- Frames a tall side window in a robot's double-walled food cabinet, and fills the space between the walls round it.
- Datum: the window's centre, on the inner wall's hidden face.
- Both walls have a round-ended slot, 100 x 734 mm. The outer wall's inside lies 20.3 mm away; a 1.8 mm foam gasket goes there, squeezed by about 30%.
- Pane: 106 x 740 x 3 mm, round-ended, lying on the inner wall.
- Inner wall: 3.4 mm screw holes, 58 mm to each side, at heights ±126 and ±359 mm.
- A 2.5 mm lamp lead leaves upwards from the pane's outer face, at the middle.
- Room: 754 mm high; cables run 82 mm to one side.
- Steam and wiping. 400 a year.

The depth follows from the gasket: 20.3 mm less about 1.2 mm of squeezed foam leaves 19.05 mm. I cut the frame from ABS plate of that thickness. It needs no tool, and it takes tapping screws directly.

The outside is 132 x 752 mm, which fits under the ceiling and stays 16 mm off the cables. The slot matches the walls' 100 x 734 mm. On the inner side a rebate 3 mm deep and 107 x 741 mm holds the pane flush, with 0.5 mm of play all round. The screws clamp the frame to the wall, but not the pane: a rebate as deep as the pane is thick gives 0 mm of squeeze, so a sheet a few tenths thin would rattle and let steam past. Before the frame goes on, I therefore lay a 1.5 mm bead of neutral-cure silicone all round the pane, in the corner between its edge and the wall. The frame is screwed on while the bead is wet, which fills the 0.5 mm gap and holds and seals the pane: the bead's section is 1.8 mm², and the gap's 0.5 x 3 = 1.5 mm². To change a pane, the bead must be cut.

Eight pilot holes, 2.3 mm wide and 11 mm deep, stop well short of the outer face, so no screw can reach the gasket. At the top a groove 5 mm wide lets the lead out over the pane. Rebate, groove and holes all lie on one face, so the plate is machined from one side, held down on tape.

The part in OpenSCAD (millimetres):

```openscad
// Slot rim. Origin on the brief's datum; x runs along the wall, y is up (the heights in RIM_SCREW_Z) and z points to the outer wall.

$fn = 96;
eps = 0.01;

SIDES = [1, -1];
PILOT = 2.3;  // for a 2.9 tapping screw in plastics
PILOT_DEPTH = 11;
RIM_SCREW_Y = 58;
RIM_SCREW_Z = [-359, -126, 126, 359];
SLOT_W = 100;
SLOT_H = 734;
RIM_W = 132;
RIM_H = 752;
RIM_T = 19.05;
RIM_R = 8;
WINDOW_T = 3;
WINDOW_LIP = 3;
LEAD_GROOVE = 5;

module rounded_rect(w, h, r) {
    offset(r) square([w - 2 * r, h - 2 * r], center = true);
}

// upright slot, h and w overall
module slot(h, w) {
    hull()
        for (s = SIDES)
            translate([0, s * (h - w) / 2]) circle(d = w, $fn = 192);
}

module holes(places, d, depth) {
    for (p = places)
        translate([p[0], p[1], -eps]) cylinder(d = d, h = depth + eps);
}

module slot_rim() {
    difference() {
        linear_extrude(RIM_T)
            difference() {
                rounded_rect(RIM_W, RIM_H, RIM_R);
                slot(SLOT_H, SLOT_W);
            }
        // no squeeze on the pane: a bead of silicone holds and seals it
        translate([0, 0, -eps])
            linear_extrude(WINDOW_T + eps)
                slot(SLOT_H + 2 * WINDOW_LIP + 1, SLOT_W + 2 * WINDOW_LIP + 1);
        translate([-LEAD_GROOVE / 2, RIM_H / 2 - 15, -eps])
            cube([LEAD_GROOVE, 30, WINDOW_T + LEAD_GROOVE + eps]);
        holes([for (s = SIDES, z = RIM_SCREW_Z) [s * RIM_SCREW_Y, z]], PILOT, PILOT_DEPTH);
    }
}

slot_rim();
```
